A fast double gear is needed for a micro servo: 9,230 rpm, reversing constantly, 0.86 mN m at stall. It turns freely on a fixed Ø0.6 steel pin. Heights z in mm from the servo's frame face.

- Driven by a PA6 pinion 2.7 mm away: 10 teeth, module 0.15, 20°, shift +0.4, tip Ø1.91, teeth from z −0.45 to 0.4, hub Ø2.4 below. Ratio 2.6:1.
- Drives a PA6 wheel 4.5 mm away on the other side: 38 teeth, module 0.18, shift −0.4, tip Ø7.06, z −1.3 to −0.5. Ratio 3.17:1.
- Stands on a Ø1.8 pad at z −1.35.
- A slower gear on the same pin starts at z 0.7 and may rest on this one.
- Grease once, for life. 50,000 a year.

Speed matters more than strength here: the small gear's teeth carry only about 0.8 N, less than 20 MPa at their roots. Acetal slides well on steel and is unlike the PA6 of both mates, so it is the choice for wear. The gear is moulded in one piece, which keeps both sets of teeth concentric.

The ratios and centres give 26 teeth of module 0.15 above and 12 of module 0.18 below. The upper wheel is 0.9 mm thick and covers the pinion's teeth for 0.65 mm. The lower gear fills z −1.3 to −0.25, so it spans the big wheel's full 0.8 mm and stays in mesh through the end play.

The bore is 0.63 mm, with a lead-in below for threading it over the pin. The gate lies on top in a pocket 0.3 mm deep, so that its stub does not rub on the slower gear above.

The model, in build123d:

```python
"""Gear 1."""

from math import acos, cos, degrees, pi, radians, sin, tan
from build123d import *

STAGES = [(0.15, 10, 26, 1.91, 4.12), (0.18, 12, 38, 2.67, 7.06), (0.18, 12, 38, 2.67, 7.06), (0.25, 9, 27, 2.93, 7.04), (0.3, 8, 22, 3.2, 6.94)]
PRESSURE_ANGLE, SHIFT, BACKLASH = 20, 0.4, 0.02  # pinions are shifted out and wheels in; the bores' play adds to the backlash
PINION_ROOT, WHEEL_ROOT, TIP_CLEARANCE = 1.0, 0.9, 0.25  # width of a tooth gap at its foot, and room under the mate's tip, in modules
CENTRES = [module * (pinion + wheel) / 2 for module, pinion, wheel, *_ in STAGES]
PIN_A_D = 0.6
PIN_B_D = 0.8
RUN_PLAY = 0.03
WHEEL_1 = (-0.25, 0.65)
WHEEL_2 = (-1.3, -0.5)
LEAD_IN = 0.1
LEAD_IN_DEPTH = 0.3
GATE_POCKET_D = 0.9
GATE_POCKET_DEPTH = 0.3
GEAR_PIN_D = {1: PIN_A_D, 2: PIN_B_D, 3: PIN_A_D, 4: PIN_B_D}
GATE_R = {1: 1.0, 2: 2.0, 3: 1.8, 4: 2.0, "output": 2.1}
UP = (Align.CENTER, Align.CENTER, Align.MIN)


def level(z):
    return Plane.XY.offset(z)


def polar(radius, angle):
    return radius * cos(radians(angle)), radius * sin(radians(angle))


def gear_outline(module, teeth, shift, tip_r, root_r, root_gap):
    """Involute teeth that flare into round roots, one tooth on +x."""
    alpha = radians(PRESSURE_ANGLE)
    base_r = module * teeth / 2 * cos(alpha)
    foot_r, flank_r, step = root_r + module / 4, max(base_r, root_r + module / 2), 360 / teeth
    foot = step / 2 - degrees(root_gap * module / 2 / foot_r)
    radii = [flank_r + (tip_r - flank_r) * (k / 4) ** 1.5 for k in range(5)]

    def half(radius):
        slope = acos(min(base_r / radius, 1))
        return degrees((pi / 2 + 2 * shift * tan(alpha) - BACKLASH / module / 2) / teeth + tan(alpha) - alpha - tan(slope) + slope)

    with BuildSketch(mode=Mode.PRIVATE) as outline:
        with BuildLine():
            for k in range(teeth):
                at = k * step
                for side in (-1, 1):
                    flank = [polar(r, at + side * half(r)) for r in radii]
                    Line(polar(foot_r, at + side * foot), flank[0])
                    ThreePointArc(*flank[:3])
                    ThreePointArc(*flank[2:])
                Line(polar(tip_r, at - half(tip_r)), polar(tip_r, at + half(tip_r)))
                ThreePointArc(polar(foot_r, at + foot), polar(root_r, at + step / 2), polar(foot_r, at + step - foot))
        make_face()
    return outline.sketch


def pinion_outline(stage):
    module, teeth, _, tip_d, mate_d = STAGES[stage]
    return gear_outline(module, teeth, SHIFT, tip_d / 2, CENTRES[stage] - mate_d / 2 - TIP_CLEARANCE * module, PINION_ROOT)


def wheel_outline(stage):
    module, _, teeth, mate_d, tip_d = STAGES[stage]
    return gear_outline(module, teeth, -SHIFT, tip_d / 2, CENTRES[stage] - mate_d / 2 - TIP_CLEARANCE * module, WHEEL_ROOT)


number = 1
wheel = WHEEL_1
pinion = (WHEEL_2[0], WHEEL_1[0])
collar = None
recess = None

stage = number - 1
low, high = min(*wheel, *pinion), max(*wheel, *pinion)
bore_r = (GEAR_PIN_D[number] + RUN_PLAY) / 2
with BuildPart() as gear:
    extrude(level(wheel[0]) * wheel_outline(stage), wheel[1] - wheel[0], dir=(0, 0, 1))
    extrude(level(pinion[0]) * pinion_outline(stage + 1), pinion[1] - pinion[0], dir=(0, 0, 1))
    if collar:
        with Locations((0, 0, wheel[1])):
            Cylinder(collar[0] / 2, collar[1] - wheel[1], align=UP)
    with Locations((0, 0, low)):
        Cylinder(bore_r, high - low, align=UP, mode=Mode.SUBTRACT)
        Cone(bore_r + LEAD_IN, bore_r, LEAD_IN_DEPTH, align=UP, mode=Mode.SUBTRACT)
    # the gate lies in the recess, or in a pocket of its own
    free_face = low if wheel[0] == low else high
    if recess:
        with BuildSketch(level(free_face)):
            Circle(recess[1])
            Circle(recess[0], mode=Mode.SUBTRACT)
        extrude(amount=GATE_POCKET_DEPTH, mode=Mode.SUBTRACT)
    else:
        with Locations((GATE_R[number], 0, free_face)):
            Cylinder(GATE_POCKET_D / 2, 2 * GATE_POCKET_DEPTH, mode=Mode.SUBTRACT)

result = gear.part
```
